- Widens and stiffens the edge of a thin ASA lid, so that the lid presses evenly on a foam seal and holds four magnets.
- Datum: the lid's centre lines, at its lower edge.
- Lid inside: 373.2 mm wide and 542.2 mm long at the edge, narrowing by 3° a side upward. Corner radii 16.7 mm at the front, 5.7 mm at the rear.
- Foam seal below: its inner edge lies 185 mm from the centre line at the sides and 261.5 mm at the ends.
- Magnets: 20 mm across, 4 mm thick, 171 mm to each side, 150 mm ahead of and 141 mm behind the middle. Each pulls down with 35 N.
- Keep the middle 300 × 500 mm open for cables.
- The lid heats in the sun and grows.
- 300 a year.

The frame must grow with the lid, or the joint between them would shear each hot day. So it is ASA as well, bonded in flush with the lid's edge.

A flat ring can be cut from sheet on a router and needs no mould. A laser won't do: it melts and chars ASA, and the fumes hold hydrogen cyanide. The cutter leaves its own radius in the corners beside the magnets' ears, where nothing has to fit. I choose 4 mm, the thickness of the magnets, so that they sit flush on both faces. The lid narrows by 0.2 mm a side over that height, so the outline is 372.8 × 541.8 mm.

The ring is about 10 mm wide at the sides and 12 mm at the ends. It reaches past the seal's inner edge by 9 mm and 3 mm, so the seal stays covered when the lid grows. The magnets need more width than that: each sits in a 20.1 mm hole in a round ear of 28 mm, which leaves 4 mm of plastic round it.

The part in FreeCAD (millimetres):

```python
"""Rim frame. Bonded into the skirt, flush with its edge: it stiffens the cover, and stays over the gasket as the cover grows in the sun.
The origin lies 7.5 behind the middle of the cover, at its lower edge; the front is toward -y, and z points up."""

import math
import FreeCAD as App
import Part
from FreeCAD import Vector

SIDES = (1, -1)  # left, right
PLATE_X = 190
HULL_FRONT, HULL_REAR = -282, 267
HULL_TOP = 112
RAIL_Y = -12
POST_SPAN = 291
POST_Y = [RAIL_Y + s * POST_SPAN / 2 for s in (-1, 1)]
COVER_Z, COVER_DRAFT = 113.5, 3
COVER_WALL = 3.3
NOSE_R = 20
TAIL_R = 9
GASKET_GAP = 3.6
COVER_RIM = HULL_TOP + GASKET_GAP - COVER_Z
FRAME_T, FRAME_INSET = 4, (14, 16)  # the frame that widens the cover's rim: its opening from the sides and ends
MAGNET_D = 20
MAGNET_X = 171
MAGNET_EAR_D = 28

MAGNET_AT = [(s * MAGNET_X, y) for s in SIDES for y in POST_Y]


def rim_block(from_side, from_end, nose_r, tail_r):
    x, front, rear = PLATE_X - from_side, HULL_FRONT + from_end, HULL_REAR - from_end
    block = Part.makeBox(2 * x, rear - front, FRAME_T, Vector(-x, front, 0))
    for end, r in ((-1, nose_r), (1, tail_r)):
        corners = [e for e in block.Edges
                   if abs(e.CenterOfMass.z - FRAME_T / 2) < 0.01 and e.CenterOfMass.y * end > 0]
        block = block.makeFillet(r, corners)
    return block


inset = COVER_WALL + (COVER_RIM + FRAME_T) * math.tan(math.radians(COVER_DRAFT))
opening = rim_block(*FRAME_INSET, 10, 10)
for x, y in MAGNET_AT:
    ear = Part.makeCylinder(MAGNET_EAR_D / 2, FRAME_T)
    # the cylinder's seam faces outward, clear of the opening
    ear.Placement = App.Placement(Vector(x, y, 0), App.Rotation(Vector(0, 0, 1), 0 if x > 0 else 180))
    opening = opening.cut(ear)

frame = rim_block(inset, inset, NOSE_R - COVER_WALL, TAIL_R - COVER_WALL).cut(opening)
for x, y in MAGNET_AT:
    frame = frame.cut(Part.makeCylinder(MAGNET_D / 2 + 0.05, FRAME_T, Vector(x, y, 0)))

result = frame
Part.show(result)
```
